- Holds two battery packs on top of a spraying drone's plastic tank.
- Datum: centre of the tank's flat top, x fore and aft. M5 threads at x ±132, y ±80 mm, for screws with 15 mm washers. The moulded tank shrinks unevenly, so these may be out by 2 mm toward or away from the centre.
- Each pack is 226 x 100 x 70 mm and weighs 3.5 kg. They lie side by side, 1 mm apart, long sides along x, on 3 mm foam, with 3 mm foam at each end.
- Two 20 mm straps at x ±76 go round packs and tray, through channels in the tank.
- Packs are changed every flight, and lifted in over one end.
- They may push sideways or endways with 144 N.
- Splashes of chemicals. 250 a year.

At 250 a year a folded sheet beats any moulding, so this is laser-cut 5052-H32, 1.5 mm thick, which bends without cracking at a 2 mm radius. It is left bare, since this alloy resists corrosion well.

The tray is 284 x 210 mm in plan. Both long edges turn up by 14 mm and leave 3 mm beside each pack. At each end a tab 120 mm wide folds up to 20 mm, with its inner face 116 mm from the centre: half a pack plus the foam. That is low enough to lift a pack over. But square top corners on the tabs would lie right under the packs' way in, and could pierce one, and those at the ends of the long edges would stand 3 mm beside it: so all eight are rounded to 5 mm, and all edges are deburred. A push of 144 N about 12 mm up bends the tab with 1.7 N m, or 38 MPa.

The tabs are cut from the middle of the ends, with 3 mm reliefs, so the corners stay flat for the screws. There, slots of 10 x 7 mm point at the centre and take up the tank's shrinkage. Twelve windows of 24 x 70 mm save about 80 g.

The part in CadQuery (millimetres):

```python
"""Battery tray."""

import math
import cadquery as cq

DECK_SCREWS = [(x, y) for x in (-132, 132) for y in (-80, 80)]  # battery tray
DECK_L = 284
DECK_W = 210
DECK_T = 1.5
DECK_LIP = 14
DECK_BEND = 2
DECK_STOP_X, DECK_STOP_W, DECK_STOP_H, DECK_RELIEF = 116, 120, 20, 3  # a padded tab at each end stops the packs fore and aft
DECK_CORNER = 5  # square corners could pierce a pack as it is lifted in; deburr all edges too
DECK_HOLE = (10, 7)
PACK = (226, 100, 70)

DECK_SLOT, DECK_SLOT_PITCH, DECK_SLOTS = (24, 70), 36, (6, 2)


def upturned(plane, width, lip):
    """The section of a sheet with both edges bent up."""
    outer, inner = width / 2, width / 2 - DECK_T
    bend = DECK_BEND + DECK_T
    return (
        cq.Workplane(plane)
        .moveTo(-outer, lip)
        .lineTo(-outer, bend)
        .tangentArcPoint((bend, -bend))
        .lineTo(outer - bend, 0)
        .tangentArcPoint((bend, bend))
        .lineTo(outer, lip)
        .lineTo(inner, lip)
        .lineTo(inner, bend)
        .tangentArcPoint((-DECK_BEND, -DECK_BEND))
        .lineTo(DECK_BEND - inner, DECK_T)
        .tangentArcPoint((-DECK_BEND, DECK_BEND))
        .lineTo(-inner, lip)
        .close()
    )


lips, stops = upturned("YZ", DECK_W, DECK_LIP), upturned("XZ", 2 * (DECK_STOP_X + DECK_T), DECK_STOP_H)
tray = lips.extrude(DECK_L / 2, both=True)

relief_x = DECK_STOP_X - DECK_BEND - DECK_RELIEF
reliefs = (
    cq.Workplane("XY")
    .pushPoints([(end * (relief_x + DECK_L) / 2, 0) for end in (1, -1)])
    .rect(DECK_L - relief_x, DECK_STOP_W + 2 * DECK_RELIEF)
    .extrude(DECK_T)
)
tray = tray.cut(reliefs).union(stops.extrude(DECK_STOP_W / 2, both=True))

slots = (
    cq.Workplane("XY")
    .rarray(DECK_SLOT_PITCH, PACK[1], *DECK_SLOTS)
    .rect(*DECK_SLOT)
    .extrude(DECK_T)
    .edges("|Z")
    .fillet(6)
)
tray = tray.cut(slots)
for x, y in DECK_SCREWS:
    angle = math.degrees(math.atan2(y, x))
    tray = tray.cut(cq.Workplane("XY").center(x, y).slot2D(*DECK_HOLE, angle).extrude(DECK_T))

tray = (
    tray.edges()
    .filter(lambda e: e.Length() < 2 * DECK_T and e.Center().z > DECK_LIP - 1)
    .fillet(DECK_CORNER)  # top corners of tabs and long edges
)

result = tray
```
